Two of these hold a toy robot's chest to its shoulders, and each also presses on an arm so that the arm keeps its pose. Left and right must be the same piece; 200,000 a year.

Datum: where the arm's screw axis meets the arm's flat front face.

1. The part lies on that face, and the arm turns under it. Behind are the 3 mm arm, a 3 mm strip and a 6 mm nut.
2. The chest is a soft plate, 2.9 mm thick, lying in front of the part. Its back, at its own screw, is 28.3 mm toward the robot's middle and 13.5 mm forward. There it slopes 30° to the arm's face, and its screw stands square to the slope.
3. From 5.3 mm inward of that screw, the chest curves back toward the part, its back at a radius of 16.1 mm.
4. Both screws: 8.9 mm shank with two locking lands that measure 9.1 mm across, 17 mm long, head 15.6 mm wide.

Each screw clamps with 40 N. The part must not twist on its screws. Slides in the mould are to be avoided.

The two seats meet at 150°, so the part is an obtuse angle bracket, 22 mm wide and 4 mm thick, in PP. It is symmetrical about its length, which lets one piece serve both shoulders.

The holes are 13 and 20 mm from the bend. At 9.4 mm they are only 0.5 mm larger than the shanks, and 0.3 mm larger than the locking lands, so two screws hold the bracket square.

The arm's screw head sinks into a 16.8 mm pocket with a 2 mm floor. Floor, arm, strip and nut then add up to 14 mm of the 17 mm screw. Under the chest's screw the full 4 mm remains as a pad. A hollow lightens the bend between them, parted from the pocket by a 2 mm rib.

From 5 mm past the chest's hole the tip slopes away by 12°, clear of the chest's curve.

The mould parts along the backs of both flanges. Each half forms one side of the slanted hole, so no slide is needed.

CAD program (FreeCAD, mm):

```python
"""Shoulder bracket. An obtuse bracket: the outer flange takes the arm's screw, the inner one the chest's. A rib parts their hollows.
Origin in the middle of the bend, on the arm's front face; the brief's datum is at (13, 0, 0). +z points forward, -x toward the robot's middle."""

import math
import FreeCAD as App
import Part
from FreeCAD import Vector

HOLE_LEAD = 0.4
DRAFT = 1
WING_ANGLE = 30
BRACKET_W = 22
BRACKET_T, BRACKET_FLOOR = 4, 2
BRACKET_EDGE_R = 0.7
BRACKET_HOLE_D = 9.4  # closer than in the strips, so that two screws hold a bracket square
POCKET_W, POCKET_FLOOR_R = 16.8, 0.5
INSIDE_R = 1
SHOULDER_OUTER, SHOULDER_INNER = 13, 20  # the shoulder bracket's holes, from its bend
SHOULDER_RIB = 2
SHOULDER_PAD = 7.5  # from the inner hole to the end of the hollow under the chest
TIP_EASE_FROM, TIP_EASE = 5, 12  # the inner flange's tip slopes away from the chest's bow
WING_SIN, WING_COS = math.sin(math.radians(WING_ANGLE)), math.cos(math.radians(WING_ANGLE))
SPACE = 50  # half the width of the boxes that trim the flanges and the hollow


def drafted(arcs, z, height, taper):
    """A drafted solid that stands on z. arcs: its outline's corners (x, y, radius, from, to), counterclockwise, joined by lines."""
    wires = []
    for h in (0, height):
        grow = -h * math.tan(math.radians(taper))
        corners = [Part.makeCircle(r + grow, Vector(x, y, z + h), Vector(0, 0, 1), start, end)
                   for x, y, r, start, end in arcs]
        edges = []
        for corner, following in zip(corners, corners[1:] + corners[:1]):
            edges.append(corner)
            edges.append(Part.makeLine(corner.valueAt(corner.LastParameter), following.valueAt(following.FirstParameter)))
        wires.append(Part.Wire(edges))
    return Part.makeLoft(wires, True, True)


def bracket_flange(reach, mitre):
    """One flange of a bracket: its back on z = 0, the bend on the y axis, its round end about x = reach."""
    flange = drafted([(reach, 0, BRACKET_W / 2, -90, 90), (-reach, 0, BRACKET_W / 2, 90, 270)], 0, BRACKET_T, DRAFT)
    flange = flange.makeFillet(BRACKET_EDGE_R, [e for e in flange.Edges if e.CenterOfMass.z > BRACKET_T - 0.01])
    side = Part.makeBox(2 * SPACE, 2 * SPACE, 2 * SPACE, Vector(0, -SPACE, -SPACE))
    return flange.common(side.rotated(Vector(0, 0, 0), Vector(0, 1, 0), mitre))


def flange_hole(reach, seat=None):
    """The hole in a flange. seat: the height at which it has a lead-in."""
    depth = BRACKET_T + INSIDE_R
    hole = Part.makeCylinder(BRACKET_HOLE_D / 2, 2 * depth, Vector(reach, 0, -depth))
    if seat:
        lead_r = BRACKET_HOLE_D / 2 + 2 * HOLE_LEAD * math.tan(math.radians(30))
        hole = hole.fuse(Part.makeCone(BRACKET_HOLE_D / 2, lead_r, 2 * HOLE_LEAD, Vector(reach, 0, seat - HOLE_LEAD)))
    return hole


def head_pocket(reach):
    """The D-shaped hollow inside a flange's rim, in which a screw head lies."""
    r = 2
    c = POCKET_W / 2 - r
    pocket = drafted(
        [(reach, 0, POCKET_W / 2, -90, 90), (reach - c, c, r, 90, 180), (reach - c, -c, r, 180, 270)],
        BRACKET_FLOOR, BRACKET_T, -2 * DRAFT)
    return pocket.makeFillet(POCKET_FLOOR_R, [e for e in pocket.Edges if e.CenterOfMass.z < BRACKET_FLOOR + 0.01])


# the inner flange's frame in the shoulder bracket
SHOULDER_WING = App.Placement(
    Vector(0, 0, 0), App.Rotation(Vector(0, 1, 0), WING_ANGLE) * App.Rotation(Vector(0, 0, 1), 180))

outer, inner = (bracket_flange(reach, WING_ANGLE / 2) for reach in (SHOULDER_OUTER, SHOULDER_INNER))
pocket = head_pocket(SHOULDER_OUTER)
outer_hole, inner_hole = flange_hole(SHOULDER_OUTER, BRACKET_FLOOR), flange_hole(SHOULDER_INNER)

near, far = SHOULDER_OUTER - POCKET_W / 2 - SHOULDER_RIB, (SHOULDER_PAD - SHOULDER_INNER) * WING_COS + BRACKET_FLOOR * WING_SIN
x1, x2 = far + INSIDE_R, near - INSIDE_R
y = (POCKET_W - 0.4) / 2 - INSIDE_R
hollow = drafted(
    [(x2, y, INSIDE_R, 0, 90), (x1, y, INSIDE_R, 90, 180), (x1, -y, INSIDE_R, 180, 270), (x2, -y, INSIDE_R, 270, 360)],
    BRACKET_FLOOR, BRACKET_W, -DRAFT)
above_floor = Part.makeBox(2 * SPACE, 2 * SPACE, 2 * SPACE, Vector(-SPACE, -SPACE, BRACKET_FLOOR))
hollow = hollow.common(above_floor.transformed(SHOULDER_WING.toMatrix()))

tip = Part.makeBox(2 * SPACE, 2 * SPACE, 2 * SPACE, Vector(-SPACE, -SPACE, 0))
tip_place = App.Placement(Vector(SHOULDER_INNER + TIP_EASE_FROM, 0, BRACKET_T), App.Rotation(Vector(0, 1, 0), TIP_EASE))
inner = inner.cut(tip.transformed(tip_place.toMatrix()))

bracket = inner.transformed(SHOULDER_WING.toMatrix()).fuse(outer).removeSplitter()
for hole in (pocket, hollow, outer_hole, inner_hole.transformed(SHOULDER_WING.toMatrix())):
    bracket = bracket.cut(hole)

result = bracket.removeSplitter()
Part.show(result)
```
